Under a water rocket's firing chamber, something must catch the jet at the deck and lead it into a pipe to the sump. The datum is the deck's underside, on the jet's axis.

- The 4 mm deck has a 48 mm hole on the axis. Three M4 countersunk screws come down through it on a 60 mm circle, 120° apart, and reach 6 mm below the datum.
- The pipe is 21 mm outside and 18 mm inside. Its upper end lies 22 mm below the datum, and it is bonded in.
- The jet leaves a 9 mm nozzle at up to 2.2 L/s and may have spread to 26 mm.
- It can push down with up to 76 N.
- Water left on the deck must run in as well.
- Always wet; 100 a year.

The job is round throughout, so it is turned from 6061 and left bare, since its own oxide protects it in fresh water.

The mouth is 48 mm, the same as the deck's hole, so no ledge holds water and a jet spread to 26 mm has room to wander. From there a cone narrows over 20 mm to 18 mm, the pipe's own bore. That bore has four times the area of the 9 mm jet.

The pipe sits in a socket 12 mm deep and 21.1 mm wide, which leaves a thin gap for adhesive and a shoulder to stop against. A 0.5 mm chamfer starts it. This makes the whole part 34 mm high.

The flange is 72 mm across and 6 mm thick, tapped right through, so the screws use all of their 6 mm. Three M4 screws carry 76 N easily. Outside, the body tapers with the cone to a 27 mm neck, which leaves about 3 mm of wall round the pipe.

The part in build123d (millimetres):

```python
"""Funnel. Its lower end is on z = 0, and the deck's underside, the datum, is at z = 34."""

import math
from build123d import *

DOWN = (Align.CENTER, Align.CENTER, Align.MAX)
FUNNEL_D, FUNNEL_FLANGE, FUNNEL_MOUTH, FUNNEL_CONE, FUNNEL_L, FUNNEL_NECK, FUNNEL_PCD = 72, 6, 48, 20, 34, 27, 60
TUBE_D = 21
TUBE_WALL = 1.5
TUBE_SOCKET = 12
FIT = 0.1


def polar(radius, angle):
    return radius * math.cos(math.radians(angle)), radius * math.sin(math.radians(angle))


def bolt_circle(pcd, count, start):
    return [polar(pcd / 2, start + k * 360 / count) for k in range(count)]


def half_section(points):
    """The outline (radius, z) of a round piece."""
    with BuildSketch(Plane.XZ) as section:
        Polygon(*points, align=None)
    return section.sketch


def drill(d, depth):
    Cylinder(d / 2, depth, align=DOWN, mode=Mode.SUBTRACT)


FUNNEL_SCREWS = bolt_circle(FUNNEL_PCD, 3, 90)
FUNNEL_OUTSIDE = [(FUNNEL_NECK / 2, 0), (FUNNEL_NECK / 2, FUNNEL_L - FUNNEL_CONE - 2), (FUNNEL_MOUTH / 2 - 0.5, FUNNEL_L - FUNNEL_FLANGE - 2), (FUNNEL_MOUTH / 2 - 0.5, FUNNEL_L - FUNNEL_FLANGE), (FUNNEL_D / 2, FUNNEL_L - FUNNEL_FLANGE), (FUNNEL_D / 2, FUNNEL_L)]
FUNNEL_INSIDE = [((TUBE_D + FIT) / 2 + 0.5, 0), ((TUBE_D + FIT) / 2, 0.5), ((TUBE_D + FIT) / 2, TUBE_SOCKET), (TUBE_D / 2 - TUBE_WALL, TUBE_SOCKET), (TUBE_D / 2 - TUBE_WALL, FUNNEL_L - FUNNEL_CONE), (FUNNEL_MOUTH / 2, FUNNEL_L)]

with BuildPart() as funnel:
    revolve(half_section(FUNNEL_OUTSIDE + FUNNEL_INSIDE[::-1]), Axis.Z)
    with Locations(*[(x, y, FUNNEL_L) for x, y in FUNNEL_SCREWS]):
        drill(4, FUNNEL_FLANGE)

result = funnel.part
```
